Eight countersunk screws sit round a robot arm's foot and must be hidden, but a service engineer has to get at them without dismantling the arm. Design the cover.

The foot is a cylinder 112 across. At its upper end it has a recess turned down to 109, 30 mm long and open at the top. The screws are M5. Their flat heads lie 0.1 below the recess at their middles, so their sides stand up to 0.2 out of it. Directly above, with a gap of 0.5 mm, the arm's first joint turns, also 112 across; the cover must never touch it. When the cover goes on, the arm is already standing, so nothing can be slipped over from above.

It carries no load, is wiped with disinfectant, and should look like part of the white foot. 150 a year.

Since nothing can pass over the end, the cover is a slit ring that is opened and sprung on from the side. It needs a tough, elastic plastic: PA12, sintered from powder, which needs no mould for 150 a year. Straight from the powder its skin is rough and porous and holds dirt, so it is smoothed with solvent vapour, and then wipes clean.

The wall is 1.3, though the recess is 1.5 deep. The ring lies on the sides of the screw heads, so with a wall of 1.5 its outside would stand 0.2 proud of the foot; with 1.3 it runs on from the foot. To pass the 109 seat the ring opens to a radius of about 74. That strains its skin by 0.65 × (1/55 − 1/74) = 0.3 % on average, which nylon takes every time.

It is drawn with a bore of 108.9, 0.5 under the 109.4 across the heads' sides, so it closes round the foot by itself. Its slit is 1 mm free and opens to about 2.5 over the heads.

So thin a ring hardly grips, though. With nylon's 1700 MPa, opening the slit by 1.5 takes only 1.5 × 1700 × 5.4 / (3π × 55³) = 0.01 N, and the ring weighs 0.13 N. A wiping cloth could turn it until a screw shows, or push it up against the joint. So it is held by three pieces of double-sided tape, 10 × 20 and 0.2 thick, below the screws: one at each end of the slit, which goes midway between two screws, and one opposite. The ring peels off for service, and goes back on with new tape.

The length is 29.6. The upper edge stays 0.1 below the foot's end, clear of the turning joint, and the lower edge has 0.3 of play. The edges of both rims are broken by 0.3; those of the slit are left square.

CAD program (CadQuery, mm):

```python
"""Foot band: sintered PA12, smoothed with solvent vapour, and held by three pieces of double-sided tape."""

import cadquery as cq

BAND_THICK, BAND_SLIT, BAND_GRIP = 1.5, 1, 0.5
HEADS_PROUD = 0.2  # the screw heads' sides stand this far out of the recess; the band lies on them, and is thinner by as much
FOOT_BAND = 30

neck = 112 / 2
wide = FOOT_BAND

result = (
    cq.Workplane("XY", origin=(0, 0, -wide + 0.3))
    .circle(neck - BAND_GRIP / 2)
    .circle(neck - BAND_THICK + HEADS_PROUD - BAND_GRIP / 2)
    .extrude(wide - 0.4)
    .edges("%CIRCLE")
    .chamfer(0.3)
    .cut(cq.Workplane("XY").box(10, BAND_SLIT, 3 * wide).translate((neck, 0, 0)))
)
```
